Two headlamps shine from the nose of a small camera drone, and each needs a clear front. The opening is 13 x 9.4 mm with 3.4 mm corners, and the joint between the upper and lower body shells runs across it. Behind the opening's left and right ends stand ribs of both shells, starting 5.5 mm from its centre. Measured forward from the ribs' faces, the inside of the nose wall is at 1.6 mm at its nearest, and its outside at 2.8 to 3.3 mm. Inside, the nose is about 15 mm wide; just behind its wall, the floor lies 0.7 mm below the opening and the roof 2 mm above it. The lamp is a small LED about 8 mm behind the ribs. The front should not stand proud of the nose, and it has to stay in through knocks and drops. With two on each aircraft, 200,000 are needed a year.

The shells close around the opening, so the lens can be trapped between them and needs neither glue nor a clip. A flange 1.4 mm thick stands out 0.6 mm all round, 14.2 x 10.6 mm in all. It lies between the nose wall and the ribs with 0.1 mm of play behind and at least as much in front.

The pane fills the opening with 0.1 mm to spare on each side. Its face comes 2.8 mm ahead of the ribs, level with the nose wall where that is furthest back, and its edge is bevelled.

I choose clear PC because it takes knocks that would crack acrylic. A recess 1.5 mm deep in the back leaves a pane of 1.2 mm, close to the flange's thickness, so the part cools evenly and stays clear. It is moulded in a polished cavity and gated at the flange, where the mark is hidden.

CAD program (OpenSCAD, mm):

```openscad
// Lamp lens. Looks along z; the flange's back is at z = 0.

$fn = 96;

DRAFT = tan(1);
PLAY = 0.1;
NOSE = 80.5;
LENS_W = 13.0;
LENS_Z = [42.1, 51.5];
LENS_FLANGE = [NOSE - 3.2, NOSE - 1.8];
LENS_RIM = 0.6;
LENS_R = 3.4;

flange = LENS_FLANGE[1] - LENS_FLANGE[0];
eps = 0.01;

// The lens outline through levels [height, inset], as a convex solid.
module stack(levels) {
    x = LENS_W / 2 - LENS_R;
    y = (LENS_Z[1] - LENS_Z[0]) / 2 - LENS_R;
    hull()
        for (i = [-1, 1], j = [-1, 1])
            translate([i * x, j * y, 0])
                rotate_extrude()
                    polygon(concat(
                        [[0, levels[0][0]]],
                        [for (l = levels) [LENS_R - l[1], l[0]]],
                        [[0, levels[len(levels) - 1][0]]]
                    ));
}

// An outline drawn from root to tip, narrowing by the draft.
module drafted(root, tip, inset) {
    stack([
        [root - eps, inset - DRAFT * eps],
        [tip, inset + DRAFT * (tip - root)]
    ]);
}

difference() {
    union() {
        stack([[0, -LENS_RIM], [flange, -LENS_RIM]]);
        stack([[flange - eps, PLAY], [flange, PLAY], [2.4, PLAY + 0.05], [2.7, 0.7]]);
    }
    drafted(0, 1.5, 1.3);
}
```
